- Job: stiffen a welded yoke against twist. A swivel actuator on its rear plate puts in up to 3.3 kN·m about the long axis, and a slewing drive under its front takes it out.
- Datums: top of the floor, and front face of the rear plate.
- The floor is 15 mm thick, faced from below to 14 mm under its front, for the slewing drive. Two 10 mm side plates flank it, 230 mm apart inside, and rise 40 mm above it.
- Screw heads of the slewing drive begin 322 mm from the rear plate and must stay reachable from above.
- A bracket swings over the yoke, down to 45 mm above the floor.
- Floor and sides are joined by fillet welds in the corners.
- Outdoors; 60 a year.

Floor and sides alone form an open channel, which 3.3 kN·m would twist by about 2.4° over 300 mm. Closing it to a box makes it about seventeen times stiffer. The shear in the new wall is low: 3.3 kN·m over twice 9,600 mm² gives 172 N/mm, or 34 MPa in 5 mm plate.

So the piece is one 5 mm S355 plate, 230 mm wide, with a single bend. The flat part is the lid, its top 35 mm above the floor and clear of the swinging bracket. The bent lip stands on the floor and closes the front end, which saves a separate plate. It ends 303 mm from the rear plate, 19 mm short of the screw heads. The lip's lower corners are cut off by 8 mm to pass the floor's welds. It is painted with the yoke.

CAD program (build123d, mm):

```python
"""Yoke deck. Origin on its top face, over the lip, which stands on the floor; the snipes clear the floor's welds."""

from build123d import *

BEND_RELIEF = 1
YOKE_W = 250
YOKE_REAR = -430
YOKE_SIDE_T = 10
YOKE_REAR_T = 12
YOKE_FLOOR_T = 14
YOKE_DECK_T, YOKE_DECK_BEND, YOKE_DECK_H, YOKE_DECK_END, SNIPE = 5, 10, 49, -115, 8  # closes the yoke to a box, which carries the swivel's torque
YOKE_IN = YOKE_W / 2 - YOKE_SIDE_T
CUT = Mode.SUBTRACT


def outline(*corners):
    """A polygon of (x, y) corners; (x, y, r) is a rounded one."""
    if sum(a[0] * b[1] - a[1] * b[0] for a, b in zip(corners, corners[1:] + corners[:1])) < 0:
        corners = corners[::-1]
    with BuildSketch(mode=Mode.PRIVATE) as shape:
        with BuildLine():
            Polyline(*[corner[:2] for corner in corners], close=True)
        make_face()
        for x, y, *radius in corners:
            if radius:
                fillet(shape.vertices().sort_by_distance((x, y, 0))[0], radius[0])
    return shape.sketch


def flange(origin, out, up, width, wall, thickness, radius, edge=0):
    """A square bend and its wall. origin: on the outer face of the sheet, under the middle of the wall's outer face; wall: its outline, y from that face; edge rounds the wall's free edges."""
    knee, along = radius + thickness, Vector(up).cross(Vector(out))
    with BuildPart(mode=Mode.PRIVATE) as leg:
        extrude(Plane(Vector(origin), x_dir=along, z_dir=out) * wall, thickness, dir=-Vector(out))
        if edge:
            rims = leg.edges().filter_by(Axis(origin, out), reverse=True)
            fillet(rims.filter_by(lambda rim: (rim.center() - Vector(origin)).dot(Vector(up)) > knee + 2 * BEND_RELIEF), edge)
    with BuildPart(mode=Mode.PRIVATE) as bent:
        with BuildSketch(Plane(Vector(origin), x_dir=out, z_dir=-along)):
            with Locations((-knee, knee)):
                Circle(knee)
                Circle(radius, mode=CUT)
                Rectangle(knee, knee, align=(Align.MIN, Align.MAX), mode=Mode.INTERSECT)
        extrude(amount=width / 2, both=True)
        add(leg.part)
    return bent.part


def strip(width, low, high, corner=0):
    """A wall's plain outline."""
    top = (corner,) if corner else ()
    return outline((-width / 2, low), (width / 2, low), (width / 2, high, *top), (-width / 2, high, *top))


Y = Vector(0, 1, 0)
Z = Vector(0, 0, 1)


def other_side(points):
    return [(-x, *rest) for x, *rest in reversed(points)]


knee, drop = YOKE_DECK_T + YOKE_DECK_BEND, YOKE_DECK_H - YOKE_FLOOR_T
with BuildPart() as part:
    extrude(strip(2 * YOKE_IN, YOKE_REAR + YOKE_REAR_T - YOKE_DECK_END, -knee), YOKE_DECK_T, dir=-Z)
    lip = [(YOKE_IN, knee), (YOKE_IN, drop - SNIPE), (YOKE_IN - SNIPE, drop)]
    add(flange((0, 0, 0), Y, -Z, 2 * YOKE_IN, outline(*lip, *other_side(lip)), YOKE_DECK_T, YOKE_DECK_BEND))

result = part.part
```
